Background: a two-pole, two-phase induction motor for a blower, with its rotor outside. This part carries the winding and the magnetic field.

Requirements:
- Sits on an aluminium tube of 27 mm, which is turned slightly oversize for a press fit.
- The rotor's bore is 68.7 mm, and 0.35 mm a side must stay open as the air gap.
- Length 40 mm, level with the rotor's iron.
- Takes 2,790 turns of 0.335 mm enamelled wire in all, spread over both phases, laid in from outside. Strips of film must hold the wire in.
- 230 V at 50 or 60 Hz; passes on 0.5 Nm.
- Low iron loss; the winding may reach 155 °C.
- 100,000 a year.

An alternating field needs thin sheets, so I stack 80 stampings of 0.5 mm electrical steel and interlock them. An epoxy coat insulates the slots.

The outside is 68 mm, for the given gap. I choose 24 slots, six per pole and phase, which spreads the winding finely. Each slot has 51 mm² and holds on average 2,790 x 2/24 = 232 wires, about 20 mm² of bare copper. That leaves room for enamel, film and winding by machine.

The teeth are 2.2 mm wide all the way down, so no part of a tooth saturates first. Twelve teeth feed a pole, and half its flux returns each way round the ring. With a sine-shaped field this needs 12 x 2.2 x 2/π / 2 = 8.4 mm of iron. The ring inside the slots is 9 mm deep.

The slots open outward by 1.8 mm, enough to lay in the wire. The teeth's tips overhang on both sides and hold the film.

The part in build123d (millimetres):

```python
"""Stator core."""

from math import radians, tan
from build123d import *

STACK = (-19, 21)
STATOR_R = 34
SLOTS = 24
TOOTH = 2.2
SLOT_R = (22.5, 32.6)
SLOT_MOUTH = 1.8
TUBE_R = 13.5


def both_sides(points):
    """A right half outline and its mirror image."""
    return [*points, *((-x, y) for x, y in reversed(points))]


def level(z, side=1):
    """The level plane at z, facing up or down."""
    return Plane((0, 0, z), x_dir=(side, 0, 0), z_dir=(0, 0, side))


def slots(wedge=0):
    """The stator's slots, between teeth of even width."""
    with BuildSketch() as sketch, PolarLocations(0, SLOTS):
        Polygon(*both_sides([(r * tan(radians(180 / SLOTS)) - TOOTH / 2, r) for r in (SLOT_R[0], SLOT_R[1] - wedge)]), align=None)
    return sketch.sketch


with BuildPart() as core:
    with BuildSketch(level(STACK[0])):
        Circle(STATOR_R)
        Circle(TUBE_R, mode=Mode.SUBTRACT)
        add(slots(), mode=Mode.SUBTRACT)
        with PolarLocations(STATOR_R, SLOTS):
            Rectangle(4, SLOT_MOUTH, mode=Mode.SUBTRACT)
    extrude(amount=STACK[1] - STACK[0])

result = core.part
```
